This part fixes a small gearmotor to the back of a plastic topping dispenser, in line with its dosing screw.

Datum: the screw's axis on the dispenser's rear face, in mm.
- The dispenser's face is 63.5 wide, from 22 below to 28.8 above the axis. It has M4 threads at x = ±26 on the axis.
- It has two pockets, 9 wide and 3 deep, at x = ±15, 13 below the axis.
- The gearmotor has a 13 mm boss round its shaft, and M4 threads, 6 deep, at x = ±15, 13 below and 35 above the axis. Its casing points upward.
- The gearmotor weighs 0.41 kg and gives up to 1.8 N m.
- A shelf lies 22 below the axis; the next dispenser is 90 to the side.
- Sugar dust, and wiping with a wet cloth.
- 600 a year, three for each kiosk.

The motor's upper screws sit above the dispenser, so it can't bolt to the plastic directly. A flat plate bridges the two patterns: 67.5 wide and 64 high, reaching 43 mm above the axis and stopping 1 mm over the shelf.

The motor is screwed on first, from the dispenser's side. Its two lower screw heads then sink into the pockets, and the upper two stand in free air. Two more screws on the axis hold the plate to the dispenser. Against 1.8 N m they take 1.8 / 0.052 = 35 N each.

I cut it from 3 mm 304, which bears wet wiping uncoated. With M4 x 8 screws that leaves 5 mm in the motor's 6 mm threads, so they can't bottom. The 14 mm centre hole clears the motor's boss; the other six are 4.5 mm. Everything lies in one plane, so laser cutting makes the whole part.

The part in CadQuery (millimetres):

```python
"""Feeder plate."""

import cadquery as cq

PLATE = 3.04
CLEAR = {3: 3.4, 4: 4.5, 5: 5.5, 6: 6.6, 8: 9}
WORM_HOLES = [(x, y) for x in (-35, 13) for y in (-15, 15)]  # 58 x 40 worm gearmotor, M4
FEEDER = (63.5, 143, 50.8)
FEEDER_AXIS = 22
FEEDER_SCREWS = [(-26, 0), (26, 0)]

y0, y1 = 1 - FEEDER_AXIS, 43

result = (
    cq.Workplane("XY")
    .center(0, (y0 + y1) / 2)
    .rect(FEEDER[0] + 4, y1 - y0)
    .extrude(PLATE)
    .edges("|Z")
    .fillet(4)
    .faces(">Z")
    .workplane(origin=(0, 0, 0))
    # Holes for a worm gearmotor, turned by -90 degrees
    .hole(14)
    .pushPoints([(y, -x) for x, y in WORM_HOLES])
    .hole(CLEAR[4])
    .pushPoints(FEEDER_SCREWS)
    .hole(CLEAR[4])
)
```
